Under the tail of a drone's battery tray sits a sprung bolt that keeps the battery in. Please design the block that guides it; we build 300 a year.

Datum: the tray's underside, at the bolt's middle. The bolt is 14 mm wide and 10 mm fore and aft, with 1.5 mm chamfers on its upright edges. It slides vertically by 6.5 mm and at rest reaches 15 mm below the datum. A 3 mm cross pin, 22 mm long, lies across the drone 11.5 mm below the datum. It holds the bolt and its spring, and must not work loose.

The tray ends 5.5 mm ahead of the bolt's middle. It has two countersunk M3 holes, 7 mm to each side and 10 mm ahead of the bolt, for screws that reach 7.3 mm into your block. In a crash the battery pushes the bolt toward the tail with 190 N, 7.5 mm above the datum. It works outdoors, in dust and rain.

The push acts above the block, so the block must resist tilting as well as sliding. The moment is 190 x 7.5 = 1,425 N·mm. The block's front edge bears on the tray 4.5 mm ahead of the screws, which gives each M3 screw about 160 N. That suits threads in 6061, drilled 10 mm deep.

I mill a 22 mm square block, 15 mm tall, as long as the bolt's part below the tray. The guide is 14.3 x 10.3 mm, 0.3 mm larger than the bolt, so that dust doesn't jam it. Its 2.1 mm corner radii suit an end mill and leave the centred bolt's chamfers 0.1 mm of room. The mouth has a 0.3 mm lead.

The guide sits 3.5 mm behind the block's middle. This leaves 9.3 mm of metal in front for the screws and 2.3 mm behind the bolt. The pin's hole runs right through at 2.98 mm, so the 3 mm pin is pressed in and needs no other fastening.

CAD program (CadQuery, mm):

```python
"""Latch block. The origin is the middle of its top, on the tray's underside and 3.5 mm ahead of the bolt's middle; +y points to the tail, +z up.
REAR_Y, BLOCK_Y and BLOCK_SCREW count from the drone's middle."""

import cadquery as cq

REAR_Y = 90
CORNER = 2.1  # inside corners of milled windows and pockets
TRAY_T = 3
LATCH_W = 14
LATCH_T = 10
LATCH_PLAY = 0.3
LATCH_SPRING = (5, 0.5, 13)
LATCH_PIN = 3
LATCH_PIN_GRIP = 0.02
BLOCK_W, BLOCK_H, BLOCK_Y, BLOCK_SCREW, BLOCK_THREAD, GUIDE_LEAD = 22, 15, 91.5, (7, 85), 10, 0.3
LATCH_Y = REAR_Y + LATCH_T / 2
LATCH_PIN_Z = -LATCH_SPRING[2] - LATCH_PIN / 2  # from the tray's floor


def both(points):
    """Each point and its mirror image across x = 0."""
    return [(s * x, y) for x, y in points for s in (1, -1)]


def latch_guide():
    """The bolt's way through the block."""
    return (
        cq.Workplane("XY")
        .center(0, LATCH_Y - BLOCK_Y)
        .rect(LATCH_W + LATCH_PLAY, LATCH_T + LATCH_PLAY)
        .extrude(-BLOCK_H)
        .edges("|Z")
        .fillet(CORNER)
    )


BLOCK_HOLES, BLOCK_PIN_AT = both([(BLOCK_SCREW[0], BLOCK_SCREW[1] - BLOCK_Y)]), (0, LATCH_Y - BLOCK_Y, LATCH_PIN_Z + TRAY_T)

block = (
    cq.Workplane("XY")
    .rect(BLOCK_W, BLOCK_W)
    .extrude(-BLOCK_H)
    .edges("|Z")
    .fillet(1.5)
    .cut(latch_guide())
)
# lead-in around the guide's mouth
inside = BLOCK_W / 2 - 1
block = (
    block.faces(">Z")
    .edges(cq.selectors.BoxSelector((-inside, -inside, -1), (inside, inside, 1)))
    .chamfer(GUIDE_LEAD)
)
block = block.cut(cq.Workplane("XY").pushPoints(BLOCK_HOLES).circle(3 / 2).extrude(-BLOCK_THREAD))
block = block.cut(
    cq.Workplane("YZ", origin=BLOCK_PIN_AT)
    .circle((LATCH_PIN - LATCH_PIN_GRIP) / 2)
    .extrude(BLOCK_W, both=True)
)

result = block
```
